We need 100 flanges a year to fix the measuring body of a torque transducer to a mixer, carrying 1,000 N m and surviving 2,500. The mixer's face is the datum: it has a 230 H7 recess 5 deep, a 300 rim and clearance holes for four M12 bolts on 265, at 45 degrees to the main axes. Behind that face there are 20 mm for the flange's rim. The body's end ring is 159.9 across, with a 120 × 3.2 centring recess, eight M6 threads 12 deep on 144 from 0 degrees, and four 8 m6 dowels, 20 long, on 140 from 22.5 degrees, half in each piece. Their holes are reamed through the body into this flange, and moisture must not get in along them. A sleeve of 176 outside diameter surrounds the body and ends 1 mm short of its end face. A 50 mm shaft needs a 100 mm way through the middle.

Moisture and the reamer set the thickness. The dowel holes come from the body's side and must end blind: 10.5 mm reamed, 13.3 to the drill's point. A 15 mm rim with a 4 mm spigot, less a 3 mm sunk seat, gives 16 mm there and leaves a floor of 2.7. The floor keeps out moisture from the mixer's side only. Some can still creep in between flange and body, so the dowels go in wet with thread locker, which seals them.

I turn it from a ring of 304 plate. The spigot is 229.99 mm, low in j6 so that it slides into the mixer. An undercut at its root, 0.3 deep and 0.8 high, lets the rim seat flat.

The seat is turned out to 178 mm, which clears the sleeve by 1 mm all round, and leaves a 119.97 mm pilot standing. M6 × 20 countersunk screws, sunk 4.5 mm below the spigot's face, enter the body by 8.5. By friction they hold only some 650 N m, so the dowels must be able to take everything: at 2,500 N m they bear with 123 MPa, against a yield of 205. The M12 holes are tapped through the rim.

The part in build123d (millimetres):

```python
"""Spigot flange, spigot up: z = 0 is the rim's face towards the body, and the mixer's face lies at z = 15."""

from math import radians, tan
from build123d import *

RIM_D = 300
BORE_D = 100
SPIGOT_D, SPIGOT_H = 230, 4
SPIGOT_UNDER = 0.01
UNDERCUT, UNDERCUT_H = 0.3, 0.8  # at the spigot's root
UPPER_T = 15
BOLT_CIRCLE, BOLT_COUNT, BOLT_START = 265, 4, 45
BOLT_D = 12
EDGE, MOUTH = 0.5, 0.3  # chamfers on turned edges and at holes
PILOT_D = 120
PILOT_H = 3
PILOT_PLAY = 0.03
SEAT_D = 178  # the sunk face round the pilot, on which the body is clamped
SCREW_CIRCLE, SCREW_COUNT = 144, 8
SINK_D = 13.5
UPPER_SINK = 4.5
SCREW_L = 20
SCREW_CLEAR = 6.6
DOWEL_CIRCLE = 140
DOWEL_COUNT = 4
DOWEL_START = 22.5
CARBIDE_POINT, HSS_POINT = 140, 118
DOWEL_HOLE = dict(d=7.99, depth=10.5, drill=7.7, drill_depth=11, angle=HSS_POINT)  # 0.02 tight; ends blind in the spigot flange
BOLTS = PolarLocations(BOLT_CIRCLE / 2, BOLT_COUNT, BOLT_START).locations
SCREWS = PolarLocations(SCREW_CIRCLE / 2, SCREW_COUNT).locations
DOWELS = PolarLocations(DOWEL_CIRCLE / 2, DOWEL_COUNT, DOWEL_START).locations
FLIP = Rot(X=180)
UPPER_SEAT = Pos(Z=PILOT_H)
UP, DOWN = (Align.CENTER, Align.CENTER, Align.MIN), (Align.CENTER, Align.CENTER, Align.MAX)


def circles(part, d):
    return part.edges().filter_by(GeomType.CIRCLE).filter_by(lambda edge: abs(2 * edge.radius - d) < 0.1)


def blind_hole(d, depth, drill, drill_depth, angle=CARBIDE_POINT):
    """A tapped or reamed hole below z = 0, with its chamfer and the drilled hole under it."""
    point = drill / 2 / tan(radians(angle / 2))
    with BuildPart() as hole:
        Cone(d / 2, d / 2 + 2 * MOUTH, 2 * MOUTH)
        Cylinder(d / 2, depth, align=DOWN)
        Cylinder(drill / 2, drill_depth, align=DOWN)
        with Locations((0, 0, -drill_depth)):
            Cone(0, drill / 2, point, align=DOWN)
    return hole.part


def through_hole(d, thickness):
    """A tapped or reamed hole above z = 0, chamfered at both ends."""
    with BuildPart() as hole:
        Cylinder(d / 2, thickness, align=UP)
        Cone(d / 2 + MOUTH, d / 2, MOUTH, align=UP)
        mirror(about=Plane.XY.offset(thickness / 2))
    return hole.part


def screw_seat(sink):
    """A 90 degree seat at the foot of a chamfered counterbore, over a clearance hole."""
    with BuildPart() as seat:
        Cone(SINK_D / 2, SINK_D / 2 + MOUTH, MOUTH, align=DOWN)
        Cylinder(SINK_D / 2, sink, align=DOWN)
        with Locations((0, 0, -sink)):
            Cone(SCREW_CLEAR / 2, SINK_D / 2, (SINK_D - SCREW_CLEAR) / 2, align=DOWN)
        Cylinder(SCREW_CLEAR / 2, SCREW_L, align=DOWN)
    return seat.part


def body_seat():
    """The ring that is turned out of a flange's inner face, and leaves the pilot standing."""
    pilot, seat = (PILOT_D - PILOT_PLAY) / 2, SEAT_D / 2
    with BuildPart() as ring:
        with BuildSketch(Plane.XZ):
            Polygon((pilot, 0), (pilot, EDGE - PILOT_H), (pilot - EDGE, -PILOT_H),
                    (seat + EDGE, -PILOT_H), (seat, EDGE - PILOT_H), (seat, 0), align=None)
        revolve(axis=Axis.Z)
    return ring.part


top, spigot = UPPER_T + SPIGOT_H, (SPIGOT_D - SPIGOT_UNDER) / 2
with BuildPart() as flange:
    Cylinder(RIM_D / 2, UPPER_T, align=UP)
    Cylinder(spigot - UNDERCUT, top, align=UP)
    with Locations((0, 0, top)):
        Cylinder(spigot, SPIGOT_H - UNDERCUT_H, align=DOWN)
    Hole(BORE_D / 2)
    chamfer(circles(flange, RIM_D) + circles(flange, BORE_D) + circles(flange, SPIGOT_D).group_by(Axis.Z)[-1], EDGE)
    with Locations(BOLTS):
        add(through_hole(BOLT_D, UPPER_T), mode=Mode.SUBTRACT)
    with Locations((0, 0, top)), Locations(SCREWS):
        add(screw_seat(UPPER_SINK), mode=Mode.SUBTRACT)
    with Locations(UPPER_SEAT):
        add(body_seat(), mode=Mode.SUBTRACT)
        with Locations(DOWELS), Locations(FLIP):
            add(blind_hole(**DOWEL_HOLE), mode=Mode.SUBTRACT)

result = flange.part
```
